This is the upper of two plates, 31 mm apart, that hold the four arms of a small quadcopter; a hard landing puts about 410 N along it at one arm. From its centre, x to the right and y to the rear, it takes M3 screws or studs to the arm roots at (±52.4, ±67.0) and (±38.7, ±86.7), to the belly's posts at (±45, ±30), and from a tray above at (±42.5, -78) and (±28, 88), where no nut can be held. A 15 mm evaporator passes through the centre with M2 screws at x = ±9.6, 3 mm clip pegs enter at (±16.5, ±35), and cable collars drop through at x ±12.7, y -47.7 to -16.3; x ±10.7, y 22.3 to 49.7; and x ±(20.3 to 38.7), y 16.3 to 37.7, all inside walls 112 mm apart and 205 mm long, their corners cut off from (±56, ±73) to (±44, ±103), for 100 aircraft a year.

All the interfaces lie in one plane and the load runs along it, so a flat sheet is enough: 1.2 mm aluminium 5052-H32, laser cut, with no tool to pay for.

The cable openings leave 0.3 mm round each collar. More windows take out metal between the load paths, and the sides are waisted to 100 mm. That leaves side strips 11 mm wide. At the rear post holes 7.6 x 1.2 = 9.1 mm² remains, so 410 N gives a mean 45 MPa, far below yield. A landing presses the strip, so it must not buckle either. The arms lie at 35° to x, which puts 410 x sin 35° = 235 N lengthwise; the 60 mm between the post holes, 11 x 1.2 mm, would buckle at 304 N on hinged ends, and the strip runs on past the posts, which makes its ends stiffer than that.

An M3 thread in 1.2 mm would have only 2.4 turns. The four tray positions are therefore 4.2 mm holes for self-clinching nuts. The other M3 positions are plain clearance holes. The outer arm holes keep only about 1.5 mm of metal to the edge, and the evaporator's screw holes 0.8 mm to the central bore.

The model, in FreeCAD:

```python
"""Top plate."""

import FreeCAD as App
import Part
from FreeCAD import Vector

ROTOR = 150  # half the rotor spacing
SEAM = 44  # height of the arms' axes in the aircraft; it does not change this plate
ARM_ANGLE = 35
ARMS = [App.Placement(Vector(sx * ROTOR, sy * ROTOR, SEAM), App.Rotation(Vector(0, 0, 1), heading)) for sx, sy, heading in ((-1, -1, ARM_ANGLE), (1, -1, 180 - ARM_ANGLE), (1, 1, 180 + ARM_ANGLE), (-1, 1, -ARM_ANGLE))]
BLOCK_BOLT_AT = 127.5
BLOCK_BOLT_Y = 12
PLATE_T = 1.2
PLATE_PLAN, WAIST = ((55.5, 71), (41, 94)), (50, 56)
CABLE_WAYS = [(-13, 13, -48, -16), (-11, 11, 22, 50), (20, 39, 16, 38), (-39, -20, 16, 38)]  # x from and to, y from and to
PLATE_WINDOW = [(26, 79), (9, 57)]  # half of it
POSTS = [(sx * 45, sy * 30) for sx in (-1, 1) for sy in (-1, 1)]
FRONT_SEAT = (42.5, -78)
REAR_SEAT = (28, 88)
TRAY_SCREWS = [(side * x, y) for x, y in (FRONT_SEAT, REAR_SEAT) for side in (-1, 1)]
CLINCH_HOLE = 4.2  # M3 self-clinching nut
MANIFOLD_D = 15
MANIFOLD_SCREWS = 19.2
CLIP_EYE, CLIP_PEG = (12.5, 35, 50), (16.5, 3)  # the eye that leads a tube to its spar, and the peg's x and diameter


def spot(place, x=0, y=0, z=0):
    """A point of a frame, in the product's coordinates."""
    return tuple(round(v, 3) for v in place.multVec(Vector(x, y, z)))


def both_sides(half):
    return [*half, *((-u, v) for u, v in reversed(half))]


def octagon(plan):
    (a, b), (c, d) = plan
    return [(a, -b), (a, b), (c, d), (-c, d), (-a, b), (-a, -b), (-c, -d), (c, -d)]


def rounded_outline(points, radius):
    """A plate-thick prism with its upright edges rounded."""
    corners = [Vector(x, y, 0) for x, y in points]
    prism = Part.Face(Part.makePolygon(corners + corners[:1])).extrude(Vector(0, 0, PLATE_T))
    upright = [e for e in prism.Edges if e.BoundBox.ZLength > PLATE_T / 2]
    return prism.makeFillet(radius, upright)


def pad(x0, x1, y0, y1, radius):
    return rounded_outline([(x0, y0), (x1, y0), (x1, y1), (x0, y1)], radius)


def holes(places, radius):
    return [Part.makeCylinder(radius, PLATE_T, Vector(x, y, 0)) for x, y in places]


MOUNT_BOLTS = [spot(arm, BLOCK_BOLT_AT, side * BLOCK_BOLT_Y)[:2] for arm in ARMS for side in (-1, 1)]


def plate_outline():
    """What this plate and the lower one have in common."""
    cuts = holes(MOUNT_BOLTS, 1.6)
    for side in (-1, 1):
        cuts.append(rounded_outline([(x, side * y) for x, y in both_sides(PLATE_WINDOW)], 4))
    return rounded_outline(octagon(PLATE_PLAN), 4).cut(cuts)


x0, x1 = CABLE_WAYS[2][:2]
cuts = holes(POSTS, 1.7)
cuts += holes(TRAY_SCREWS, CLINCH_HOLE / 2)
cuts += holes([(side * MANIFOLD_SCREWS / 2, 0) for side in (-1, 1)], 1.1)
cuts += holes([(0, 0)], MANIFOLD_D / 2 + 0.2)
cuts += holes([(sx * CLIP_PEG[0], sy * CLIP_EYE[1]) for sx in (-1, 1) for sy in (-1, 1)], CLIP_PEG[1] / 2 + 0.1)
cuts += [pad(*window, 4) for window in CABLE_WAYS]

flank = [pad(x0, x1, a, b, 4) for a, b in ((-60, -31), (-26, 11), (43, 60))]
flank.append(pad(WAIST[0], 70, -WAIST[1], WAIST[1], 6))
cuts += flank
cuts += [window.mirror(Vector(0, 0, 0), Vector(1, 0, 0)) for window in flank]

plate = plate_outline().cut(cuts)

result = plate
Part.show(result)
```
